- Protects cables where they pass through a robot's hollow roll shaft, which turns ±300° round them.
- Shaft: iron, with a 68 mm bore, 532 mm long between its end faces. Both mouths have hard edges.
- A 38.7 mm corrugated conduit and a braided cable bundle lie side by side in it, so at least 62 mm must stay clear.
- The cables rub and twist on the surface at every roll movement, with no other load.
- It is bedded in adhesive, and goes in from one end once the shaft is mounted.
- Dry inside, with some sawdust; 30 a year.

A closed tube would have to match the bore closely along half a metre. A slit sleeve fits itself: it is squeezed, pushed in, and springs back to within 0.15 mm of the wall, which leaves room for the adhesive.

I cut it from 1.5 mm PET sheet and roll it hot over a mandrel, which needs no mould for 30 pieces. PET is smooth and hard enough for braid and conduit to slide on. The sleeve is 67.7 mm outside and covers 350°, so a slit of about 6 mm is left to close while it goes in. Inside, 64.7 mm stays free.

It is 542 mm long, so 5 mm stands out of the shaft at each end. The cables then bend over plastic and never touch the iron edges. Square edges on the sleeve itself would chafe the braid at every roll movement, so the inner edges of both ends and of the slit are rounded to 1 mm, and so are the corners where they meet. I round them on the flat sheet, before it is rolled. The adhesive keeps it from creeping along the bore.

The part in build123d (millimetres):

```python
"""Roll liner. A slit sleeve that springs open to 0.15 short of the cast bore's wall, and keeps the cables and the conduit off it and its edges. Z runs along the shaft, whose end faces lie at -198 and 334."""

import math
from build123d import *

elbow_front = 325
shaft_end = -198
tube_root = elbow_front + 5
liner_d, liner_t, liner_sweep, liner_proud = 67.7, 1.5, 350, 5
edge_r = 1  # round of the edges over which the cables bend and rub


def outline(points):
    """A face through corners (x, y) or (x, y, radius)."""
    face = Face(Wire.make_polygon([p[:2] for p in points]))
    for x, y, *radius in points:
        if radius:
            face = face.fillet_2d(radius[0], [min(face.vertices(), key=lambda v: math.hypot(v.X - x, v.Y - y))])
    return face


def oblong(x0, x1, y0, y1, r=0):
    return outline([(x, y, r) if r else (x, y) for x, y in ((x0, y0), (x1, y0), (x1, y1), (x0, y1))])


liner_span = (shaft_end - liner_proud, tube_root + 4 + liner_proud)

with BuildPart() as liner:
    revolve(Plane.XZ * oblong(liner_d / 2 - liner_t, liner_d / 2, *liner_span), Axis.Z, liner_sweep)
    fillet([e for e in liner.edges() if math.hypot((e @ 0.5).X, (e @ 0.5).Y) < liner_d / 2 - 0.1], edge_r)  # all edges but those of the outside

result = liner.part
```
